- The bar collects current from two brush holders on a moving carriage and leads it to one terminal: 36 A from each holder, 72 A in all.
- Datum: middle of the carriage board's face, x along the board. All points below lie at mid-height.
- The board is glass-epoxy, with 4.5 mm holes at x = ±28 and ±130 mm. A 16 mm copper bush with an M8 bolt passes through it at x = 0.
- The holders' middles are at x = ±80, and their backs stand 3 mm off the board. Each has M5 screws 24 mm and 4 mm dowels 36 mm either side of its middle, which reach through to the board.
- Each holder leans 0.4° about its middle. The two on one carriage lean opposite ways, and on the second carriage both leans are reversed.
- The M5 heads and their 11 mm washers lie in 12.5 mm holes of the board, so that no laminate is clamped in the current joint.
- Earthed steel starts at x = ±150; keep 5.5 mm of air.
- Yearly need: 600.

Current has to pass from two holders into one bolt, so the part is a flat strip of copper ETP, 274 × 25 × 3 mm. The laser cuts outline and holes in one setting, and tin keeps the contact faces from oxidising.

The 3 mm thickness fills the space between board and holders. The holders then bear directly on the copper, and their screw washers bear on its other face.

The narrowest place is beside the 9 mm terminal hole, where 16 × 3 mm remains. Each half carries 36 A there: 36 / 48 = 0.75 A/mm².

A lean of 0.4° moves a dowel by 36 × sin 0.4° = 0.25 mm. The dowel holes are 5 mm and the screw holes 6 mm, each 1 mm over size, so a holder can lean either way and one bar fits both carriages. The dowels take their position from the board, not from the bar.

The ends stop 13 mm short of the earthed steel.

CAD program (CadQuery, mm):

```python
"""Brush bar."""

import cadquery as cq

BOTH = (-1, 1)
CLEAR = {3: 3.4, 4: 4.5, 5: 5.5, 6: 6.6, 8: 9, 10: 11, 12: 13.5}
DOWEL_D = 4
REG_LIMB_X = 80
BRUSH_BAR_L, BRUSH_BAR_W, BRUSH_BAR_T, BRUSH_BAR_SCREW_X = 274, 25, 3, (28, 130)
HOLDER_SCREW_X = 24
HOLDER_THREAD = (5, 11)
HOLDER_DOWEL_X = 36

BRUSH_BAR_SCREWS = [(s * x, 0) for s in BOTH for x in BRUSH_BAR_SCREW_X]


def make_brush_bar():
    bar = cq.Workplane("XZ").rect(BRUSH_BAR_L, BRUSH_BAR_W).extrude(-BRUSH_BAR_T)
    for d, x in ((HOLDER_THREAD[0], HOLDER_SCREW_X), (DOWEL_D, HOLDER_DOWEL_X)):  # wide enough for a holder that leans either way
        bar = bar.pushPoints([(i * REG_LIMB_X + j * x, 0) for i in BOTH for j in BOTH]).hole(d + 1)
    return (
        bar.pushPoints(BRUSH_BAR_SCREWS).hole(CLEAR[4])
        .pushPoints([(0, 0)]).hole(CLEAR[8])
    )


result = make_brush_bar()
```
